Two upright cheeks on top of a manipulator's mast carry the pivots of its two parallel lifting links. Design the cheek; we need 240 a year, two per machine.

Measure from its foot, which is welded to a 240 mm square plate with M16 cap screws on a 190 mm square. The cheeks are 113 mm apart inside. Pivot axes lie 160 and 340 mm up, on the centreline. At each, a spacer of 39.98 mm diameter must slide through the cheek.

The links are 90 mm high and swing between the cheeks, from 10.5 degrees below level to 47 above. A flat plate, welded on, will tie the two cheeks across the top, and the upper link must pass under it.

Per cheek, the upper pivot takes up to 12 kN down and 8 kN forward, the lower one 8 kN backward and, with the links fully raised, 8 kN down. With the load out to one side, the pair also sees 2.3 kN m sideways.

This is a flat plate loaded mostly in its own plane, so I laser it from 20 mm S355 with the two holes undersize. They are bored to 40 mm after welding, in line through both cheeks, to let the spacers slide; the program shows them finished.

The opposed 8 kN forces, 180 mm apart, bend the foot with 1.44 kN m. At 140 mm wide the stress is 1,440,000 / 65,300 = 22 MPa. That width also stays clear of the M16 screw heads. The 20 mm thickness is there for the sideways moment and for the bores, where the upper pivot presses with 14,400 / (40 x 20) = 18 MPa. The cheeks' middles are 133 mm apart, so the sideways moment adds up to 2,300,000 / 133 = 17,300 N down on one cheek. If the upper pivot took all of that too, it would press with 30,400 / (40 x 20) = 38 MPa, which S355 bears easily. At the foot, those 17,300 N and the pivots' 12,000 and 8,000 N down add at most 37,300 / (140 x 20) = 13 MPa to the 22 MPa of bending, and 35 MPa is still little for S355.

The height comes from the raised link. At 47 degrees, its top edge is 125 mm above the upper pivot at a point 55 mm forward. I make the top 110 mm wide and put it 130 mm above that pivot, so the link passes under the tie plate with 5 mm to spare in height, which is 5 x cos 47° = 3.4 mm square to the link. The cheek is therefore 470 mm tall and tapers from 140 to 110 mm.

The part in build123d (millimetres):

```python
"""Fork cheek, drawn lying flat: y runs up from the middle of its foot, and z through its thickness. Z_FORK and Z_PIVOT are heights above the floor."""

from build123d import *

Z_FORK = 1915
MAST_PLATE_T = 20
Z_PIVOT, PIVOT_GAP = 2095, 180
CHEEK_T = 20
CHEEK_FOOT = 140
CHEEK_TOP = 110
CHEEK_OVER = 130
CHEEK_BORE = 40
CHEEK_PIVOT = Z_PIVOT - Z_FORK - MAST_PLATE_T
CHEEK_H = CHEEK_PIVOT + PIVOT_GAP + CHEEK_OVER

with BuildPart() as part:
    with BuildSketch():
        Polygon((-CHEEK_FOOT / 2, 0), (CHEEK_FOOT / 2, 0), (CHEEK_TOP / 2, CHEEK_H), (-CHEEK_TOP / 2, CHEEK_H), align=None)
    extrude(amount=CHEEK_T)
    with Locations((0, CHEEK_PIVOT), (0, CHEEK_PIVOT + PIVOT_GAP)):
        Hole(CHEEK_BORE / 2)

result = part.part
```
